Design the lower body of a portable charcoal grill, used outdoors in rain, with walls that may reach 400 °C; 20,000 are needed a year. Measured from its axis and the plane of its rim, an upper body seats at radius 156 mm, with a skirt of 159.7 mm inside radius hanging 7.4 mm down; at three stations 120° apart a leg mounts at radius 96 mm, 112 mm down, on a face 40° from horizontal, with two M4 screws, one there and one 9 mm down the slope, through a 1.5 mm doubler 36 mm wide that spreads the load inside the wall, and up to 38 N upward at radius 208 mm, and a latch mounts 22 mm down with two 3 mm rivets 10.5 mm apart and pulls up to 120 N. Inside sits a charcoal pan, 267 mm across at 42 mm down and 231 mm across at 85 mm down, which needs 5 mm of air round it and drops ash within 70 mm of the axis; air enters through three 14.5 mm ports on a 20 mm radius, under a disc dished to 152 mm radius, which turns on an M6 screw in their middle.

The disc's dish sets the outside: a sphere of 152 mm radius, which also leaves the pan at least 6 mm of air. I deep draw it from 0.8 mm DC01 steel and coat it with heat-resistant paint.

The rim turns out to a flange and down to a 6.5 mm lip. This stiffens the edge, gives the upper body a flat seat, and at 159 mm radius leaves its skirt 0.7 mm of clearance.

Legs and latches need flat seats, so the restrike coins six flats, 2 mm deep under the legs and 0.6 mm under the latches. The holes are pierced afterwards, located from the rim, because a draw would pull them out of shape.

The air ports sit between two legs, on an axis 44° up from the bottom. Their nearest edge is 84 mm from the bowl's axis, clear of the falling ash, and about 25 mm above the floor, so a layer of ash can build up before it reaches them.

The part in CadQuery (millimetres):

```python
"""Bowl, about the centre of its sphere, 3.1 mm above the plane of the rim."""

from math import asin, atan2, cos, degrees, hypot, pi, sin, sqrt
import cadquery as cq

SHELL_R, BOWL_Z = 152, 285
BOWL_T = 0.8
SHELL_BEND = 2.4
RIM_R, RIM_LIP, LIP_BEND = 159, 6.5, 1.6  # the bowl's flange and turned-down lip
LATCH_SEAT_R, LEG_SEAT_R = SHELL_R - 0.6, SHELL_R - 2  # flats under latches and legs
STATIONS = (90, 210, 330)  # legs and latches
M4_CLEAR = 4.5
M6_CLEAR = 6.4
RING_Z = 282.5
RING_T = 0.6
RIM_Z = RING_Z - RING_T - BOWL_Z
LEG_SEAT = 40  # degrees from the bottom of the bowl
LEG_SCREWS = (0, 9)
BOWL_VENT_AT, BOWL_VENT_TURN = (-90, 136), 240  # round the axis and down from the top; then about the vent's own axis
PORT_D = 14.5
PORT_R = 20
PIN_H = 7
RIVET_HOLE = 3.1
RIVETS = (-3.5, -14)
RIVET_MID = sum(RIVETS) / 2
BAIL_D = 2
LOWER_DRAW = 16.2
LOWER_PIN_Z = RING_Z + BAIL_D / 2 - LOWER_DRAW
LOWER_SEAT = degrees(asin((BOWL_Z - LOWER_PIN_Z) / hypot(LATCH_SEAT_R + PIN_H, RIVET_MID)) - atan2(RIVET_MID, LATCH_SEAT_R + PIN_H))  # under the equator


def pos(x, y, z=0):
    return cq.Location((x, y, z))


def turn_z(angle):
    return cq.Location((0, 0, 0), (0, 0, 1), angle)


def seat(azimuth, from_top):
    """On a shell: the origin at its centre, z out through the wall."""
    return turn_z(azimuth) * cq.Location((0, 0, 0), (0, 1, 0), from_top)


BOWL_VENT = seat(*BOWL_VENT_AT) * turn_z(BOWL_VENT_TURN)
LEG_SEATS = [seat(a, 180 - LEG_SEAT) * pos(0, 0, LEG_SEAT_R) for a in STATIONS]
LATCH_SEATS = [seat(a, 90 + LOWER_SEAT) * pos(0, 0, LATCH_SEAT_R) * turn_z(90) for a in STATIONS]
LOWER_PINS = [at * pos(0, -RIVET_MID) for at in LATCH_SEATS]
PORTS = [(turn_z(a) * pos(PORT_R, 0, sqrt(SHELL_R**2 - PORT_R**2)), PORT_D) for a in (0, 120, 240)]
VENT_HOLES = [*PORTS, (pos(0, 0, SHELL_R), M6_CLEAR)]
BOWL_HOLES = [(BOWL_VENT * at, d) for at, d in VENT_HOLES]
BOWL_HOLES += [(at * pos(x, 0), M4_CLEAR) for at in LEG_SEATS for x in LEG_SCREWS]
BOWL_HOLES += [(at * pos(0, y), RIVET_HOLE) for at in LOWER_PINS for y in RIVETS]


def bowl_section():
    """The sheet's section: the outer face from the bottom to the lip, then back along the inner."""
    short = asin((BOWL_T + SHELL_BEND - RIM_Z) / (SHELL_R + SHELL_BEND))
    middle = (short + pi / 2) / 2
    inner_r = SHELL_R - BOWL_T
    flare_x = (SHELL_R + SHELL_BEND) * cos(short)
    turn_x = RIM_R - BOWL_T - LIP_BEND
    turn_z0 = RIM_Z - BOWL_T - LIP_BEND

    def on_wall(r, below):
        return (r * cos(below), -r * sin(below))

    return (
        cq.Workplane("XZ")
        .moveTo(0, -SHELL_R)
        .threePointArc(on_wall(SHELL_R, middle), on_wall(SHELL_R, short))
        .tangentArcPoint((flare_x, RIM_Z - BOWL_T), relative=False)
        .lineTo(turn_x, RIM_Z - BOWL_T)
        .tangentArcPoint((RIM_R - BOWL_T, turn_z0), relative=False)
        .lineTo(RIM_R - BOWL_T, RIM_Z - RIM_LIP)
        .lineTo(RIM_R, RIM_Z - RIM_LIP)
        .lineTo(RIM_R, turn_z0)
        .tangentArcPoint((turn_x, RIM_Z), relative=False)
        .lineTo(flare_x, RIM_Z)
        .tangentArcPoint(on_wall(inner_r, short), relative=False)
        .threePointArc(on_wall(inner_r, middle), (0, -inner_r))
        .close()
    )


def flats(depth):
    """What lies outside the bowl's six flats, from so deep in the wall."""
    seats = [(at, 26) for at in LEG_SEATS] + [(at, 15) for at in LATCH_SEATS]
    return [cq.Workplane(cq.Plane(at * pos(0, 0, -depth))).circle(r).extrude(3) for at, r in seats]


bowl = bowl_section().revolve(360, (0, 0), (0, 1))
for flat in flats(BOWL_T):
    bowl = bowl.union(flat.intersect(cq.Workplane("XY").sphere(SHELL_R - BOWL_T / 2)))
for flat in flats(0):
    bowl = bowl.cut(flat)
for at, d in BOWL_HOLES:
    bowl = bowl.cut(cq.Workplane(cq.Plane(at)).circle(d / 2).extrude(6, both=True))

result = bowl
```
